- Shields three motor leads on top of a quadcopter's rear arm and lets the light of an LED strip through.
- The arm's top is flat and 9.4 wide. The cover is glued to it.
- Leads: 1.7 diameter, side by side at 1.8 pitch, lying on the arm.
- LED strip: 34 x 5 x 1.2, stuck under the cover's roof.
- Along the arm, measured from the motor axis: the leads touch down at 16, and a body plate starts at 78. The cover must lie between them.
- Knocks from grass and grit; dry, 0 to 40 °C.
- 6,000 a year.

The same section serves over the whole length, so the cover is a plain channel. It is sawn from tinted polycarbonate profile, with no mould and no second operation. Polycarbonate takes knocks and passes the light.

It is 9.4 mm wide, flush with the arm, and 4.8 mm high with 1 mm walls. That leaves 7.4 x 3.8 mm inside. The three leads take 5.3 mm of the width and 1.75 mm of the height. The strip takes 1.2 mm under the roof, and about 0.85 mm stays free between them.

The length is 53.5 mm of the 62 mm available, so the leads have room to enter at the motor end. The upper corners are rounded by 1.8 mm outside and 0.8 mm inside, which keeps the wall even. The two side walls stand on the arm as 1 mm feet, which give the glue 107 mm² in all.

CAD program (build123d, mm):

```python
"""Rear wire cover. x = 0 is its body end, 75.5 from the motor axis, and x runs toward the motor; z = 0 is the arm's top."""

import math
from build123d import *

ARM_W = 9.4
COVER_H, COVER_WALL, COVER_R = 4.8, 1, 1.8
REAR_COVER = (-22, -75.5)


def neighbours(corners):
    """Each corner, with the directions to the one before and the one after."""
    points = [Vector(*c[:2]) for c in corners]
    return [(c, p, (points[k - 1] - p).normalized(), (points[(k + 1) % len(points)] - p).normalized()) for k, (c, p) in enumerate(zip(corners, points))]


def anticlockwise(corners):
    area = sum(a[0] * b[1] - b[0] * a[1] for a, b in zip(corners, corners[1:] + corners[:1]))
    return corners if area > 0 else corners[::-1]


def outline(corners, radius=0):
    """A face with straight sides. A corner (x, y, r) is rounded by r, the others by radius."""
    arcs = []
    for corner, p, back, on in neighbours(anticlockwise(corners)):
        r, half = corner[2] if len(corner) > 2 else radius, math.radians(back.get_angle(on)) / 2
        reach = r / math.tan(half)
        arcs.append((p + back * reach, p + (back + on).normalized() * (r / math.sin(half) - r), p + on * reach) if reach > 1e-6 else (p,))
    edges = []
    for arc, following in zip(arcs, arcs[1:] + arcs[:1]):
        edges += [Edge.make_three_point_arc(*arc)] if len(arc) > 1 else []
        edges.append(Edge.make_line(arc[-1], following[0]))
    return Face(Wire(edges))


def mirrored(half):
    """A whole outline from its half at x >= 0."""
    return half + [(-c[0], *c[1:]) for c in half[::-1] if c[0]]


COVER_SECTION = mirrored([(ARM_W / 2, COVER_H, COVER_R), (ARM_W / 2, 0)])
COVER_ROOM = mirrored([(ARM_W / 2 - COVER_WALL, COVER_H - COVER_WALL, COVER_R - COVER_WALL), (ARM_W / 2 - COVER_WALL, 0)])
span = REAR_COVER

with BuildPart() as part:
    with BuildSketch(Plane.YZ):
        add(outline(COVER_SECTION))
        add(outline(COVER_ROOM), mode=Mode.SUBTRACT)
    extrude(amount=span[0] - span[1])

result = part.part
```
